- Keeps coolant splashes out of a pump's terminal box, between the cast rim and a sheet-metal lid; IP44.
- Datum: the middle of the rim's lower edge, in the rim's plane.
- The rim is 80.2 mm long. Outside, it is 55 mm wide at the datum and 52.3 mm at the top; its side walls thin from 3.4 mm at the datum to 2.7 mm at the top.
- The lid's flat border stops 2 mm above the rim, on a pad outside the sealed area. Its raised middle is 44 mm wide and starts 5 mm from the datum, ending at 75 mm.
- One screw below the rim and a hook above it hold the lid, so the closing force is small.
- The lid comes off for wiring, and the gasket should come away with it.
- Oily splashes; 12,000 a year.

One screw and a hook cannot squeeze solid rubber evenly, so the gasket is soft closed-cell nitrile sponge. It is cut on a steel-rule die from self-adhesive sheet and stays on the lid.

The sponge is 3 mm thick. The lid stops at 2 mm, which squeezes it by a third: enough to follow a painted casting without crushing the cells.

The frame is 55 x 79.2 mm outside, with a 3.5 mm border that matches the wall at its thickest and stays outside the lid's raised middle. Its corners are rounded, 5 mm outside and 4 mm inside, so the narrow strip does not tear there.

The sides are cut parallel although the rim narrows. Near the top the frame therefore overhangs the rim by about 1.3 mm a side, and the contact there is narrower.

The model, in FreeCAD:

```python
"""Lid gasket."""

from math import cos, radians

import FreeCAD as App
import Part
from FreeCAD import Vector

PART_Z = 5.5
BOX_W = 55
BOX_Z = 82
BOX_SLOPE = 17.5
GASKET_T = 3
GASKET_W = 3.5
RIM_L = (BOX_Z - PART_Z) / cos(radians(BOX_SLOPE))


def rounded(x, y_min, y_max, r):
    """A plate from -x to x and y_min to y_max, with corners of radius r."""
    plate = Part.makeBox(2 * x, y_max - y_min, GASKET_T, Vector(-x, y_min, 0))
    corners = [e for e in plate.Edges if e.BoundBox.ZLength > GASKET_T / 2]
    return plate.makeFillet(r, corners)


gasket_outline = rounded(BOX_W / 2, 0.5, RIM_L - 0.5, 5)
gasket_window = rounded(BOX_W / 2 - GASKET_W, GASKET_W + 0.5, RIM_L - 0.5 - GASKET_W, 4)

result = gasket_outline.cut(gasket_window)
Part.show(result)
```
